- Holds a ceramic sleeve on the end of a pump's plunger rod, pulls it back on each return stroke, and keeps water out of the sleeve's bore.
- Datum: the front face of a 1 mm copper gasket, 14 mm across, that lies on the sleeve's end.
- Sleeve: 20 mm outside, 10.05 mm bore, 72 mm long.
- Rod: inside the bore, its tip 18.1 mm behind the datum, tapped M6 for 13 mm.
- Room ahead: a chamber 22 mm in diameter, whose end comes within 6.9 mm of the datum.
- Water at up to 155 bar and 60 °C, 950 strokes a minute.
- Quantity: three per pump, 15,000 a year.

This is a special screw that also seals. At 15,000 a year it is turned from 14 mm hexagon bar of 304 stainless on an automatic lathe, thread and O-ring groove included. Cold heading doesn't suit it: from the 9.95 mm shank to the 5.35 mm blank of a rolled M6 the section falls by 71%, too much for two blows in this steel. It is passivated, as it works in water.

The hexagon head is 14 mm across flats and 4 mm high, which leaves 2.9 mm to the chamber's end. It presses on the copper gasket, the first seal.

A 9.95 mm shank fills the sleeve's bore and carries the second: a groove with a 7.65 mm root squeezes a 1.5 mm O-ring by 20%, with room for a backup ring behind it. The shank ends 15 mm in, 3.1 mm short of the rod, so the screw clamps the sleeve and never bottoms on the rod. The M6 end reaches 29 mm in and engages about 10 mm of thread.

CAD program (FreeCAD, mm):

```python
"""Plunger retainer. The underside of the head is z = 0."""

import math

import FreeCAD as App
import Part
from FreeCAD import Vector

M6 = (6, 1, 13)
NECK_D = 10
RETAINER_AF, RETAINER_HEAD, RETAINER_SHANK, RETAINER_L, RETAINER_GROOVE = 14, 4, 15, 29, (6, 7.65)
RUN = 0.05
BACKUP_T = 1
RING_GROOVE = 2.1


def turned(*points):
    """The solid that an outline of (diameter, z) gives about z."""
    outline = [Vector(d / 2, 0, z) for d, z in points]
    face = Part.Face(Part.makePolygon(outline + outline[:1]))
    return face.revolve(Vector(0, 0, 0), Vector(0, 0, 1), 360)


shank, (start, root) = NECK_D - RUN, RETAINER_GROOVE
end = start + RING_GROOVE + BACKUP_T

corner_r = RETAINER_AF / 2 / math.cos(math.radians(30))
corners = [
    Vector(corner_r * math.cos(math.radians(60 * i)), corner_r * math.sin(math.radians(60 * i)), 0)
    for i in range(6)
]
hexagon = Part.Face(Part.makePolygon(corners + corners[:1]))
head = hexagon.extrude(Vector(0, 0, RETAINER_HEAD)).common(
    turned((0, 0), (RETAINER_AF + 4, 0), (RETAINER_AF + 4, RETAINER_HEAD - 1.25), (RETAINER_AF - 1, RETAINER_HEAD), (0, RETAINER_HEAD))
)
stem = turned((0, 0), (shank, 0), (shank, -start), (root, -start), (root, -end), (shank, -end), (shank, 1 - RETAINER_SHANK), (shank - 1, -RETAINER_SHANK),
              (M6[0], -RETAINER_SHANK), (M6[0], 0.7 - RETAINER_L), (M6[0] - 1.4, -RETAINER_L), (0, -RETAINER_L))
retainer = head.fuse(stem).removeSplitter()

result = retainer
Part.show(result)
```
